On the 1.0 mm shaft of a tiny servo motor, this gear drives the first wheel of a reduction and turns at up to 34,000 rpm; at stall it carries up to 3.0 mN m. The wheel has 46 teeth of module 0.2, 20 degrees, shifted by -0.5, must turn 46:9 slower, and runs 5.5 mm from the shaft with its teeth between 1.0 and 1.7 mm above the motor's face. The motor's nose ends at 0.6 mm, the shaft at 2.5, and another wheel sweeps across at 3.0. The shop's finest hob is module 0.3, and it needs 30,000 pieces a year.

The ratio fixes nine teeth. Unshifted, so few would be undercut, so I shift them outward by 0.5. That matches the wheel's -0.5 and keeps the 5.5 mm distance standard.

Module 0.2 cannot be hobbed here. Drawn brass pinion wire comes with the teeth already on it, so each piece is just drilled, parted off, reamed and tumbled.

The wheel needs 0.7 mm of face, but I make the pinion 1.6 long for its grip on the shaft. It ends flush with the shaft and stays 0.3 mm clear of the motor's nose.

There is no room for a key or a set screw: the teeth's roots are 1.5 mm across, which leaves 0.26 of wall round the bore. A press fit holds it instead. The bore is 0.98 mm, and drawn brass can stretch the 2% that this asks. A 0.1 mm lead-in at the lower end starts it straight.

The model, in CadQuery:

```python
"""Motor pinion. Its lower end is at z = 0, which lies 0.9 mm above the motor's face."""

from math import acos, cos, pi, radians, sin, tan
import cadquery as cq

LEAD_IN = 0.1
MODULE, PINION, PINION_SHIFT, TOPPING = 0.2, 9, 0.5, 0.15
PRESSURE_ANGLE, ROOT_ROUND, BACKLASH = 20, 0.2, 0.015
MOTOR_PINION_LONG, MOTOR_PINION_BORE = 1.6, 0.98  # the drawn brass gives up to 2% on the shaft and bears 20


def polar(r, angle):
    return r * cos(angle), r * sin(angle)


def root_d(module, teeth, shift):
    return module * (teeth - 2.5 + 2 * shift)


def pinion_d(module, teeth, shift, topping):
    return module * (teeth + 2 + 2 * shift - 2 * topping)


def half_tooth(r, module, teeth, shift):
    """Half the angle that an involute tooth spans at radius r."""
    pressure = radians(PRESSURE_ANGLE)
    base = module * teeth / 2 * cos(pressure)
    local = acos(min(base / r, 1))
    thick = module * (pi / 2 + 2 * shift * tan(pressure)) - BACKLASH
    return thick / (module * teeth) + (tan(pressure) - pressure) - (tan(local) - local)


def toothed(module, teeth, shift, outside):
    """Involute teeth with round-bottomed gaps, the first tooth on +X."""
    root, tip, pitch = root_d(module, teeth, shift) / 2, outside / 2, 2 * pi / teeth
    low = root + ROOT_ROUND * module
    start = module * teeth / 2 * cos(radians(PRESSURE_ANGLE))
    radii = [start + (tip - start) * f for f in (0, 0.15, 0.4, 0.7, 1)]
    flank = [(r, half_tooth(r, module, teeth, shift)) for r in radii]
    foot, crest = flank[0][1], flank[-1][1]
    outline = cq.Workplane("XY").moveTo(*polar(low, -foot))
    for at in (k * pitch for k in range(teeth)):
        rising = [polar(r, at - half) for r, half in flank]
        falling = [polar(r, at + half) for r, half in reversed(flank)]
        outline = (
            outline.lineTo(*rising[0])
            .spline(rising[1:], includeCurrent=True)
            .threePointArc(polar(tip, at), polar(tip, at + crest))
            .spline(falling[1:], includeCurrent=True)
            .lineTo(*polar(low, at + foot))
            .threePointArc(polar(root, at + pitch / 2), polar(low, at + pitch - foot))
        )
    return outline.close()


def make_motor_pinion():
    """With a gap on -X."""
    outside = pinion_d(MODULE, PINION, PINION_SHIFT, TOPPING)
    return (
        toothed(MODULE, PINION, PINION_SHIFT, outside)
        .extrude(MOTOR_PINION_LONG)
        .faces("<Z")
        .workplane(origin=(0, 0, 0))
        .cskHole(MOTOR_PINION_BORE, MOTOR_PINION_BORE + 2 * LEAD_IN, 90)
    )


result = make_motor_pinion()
```
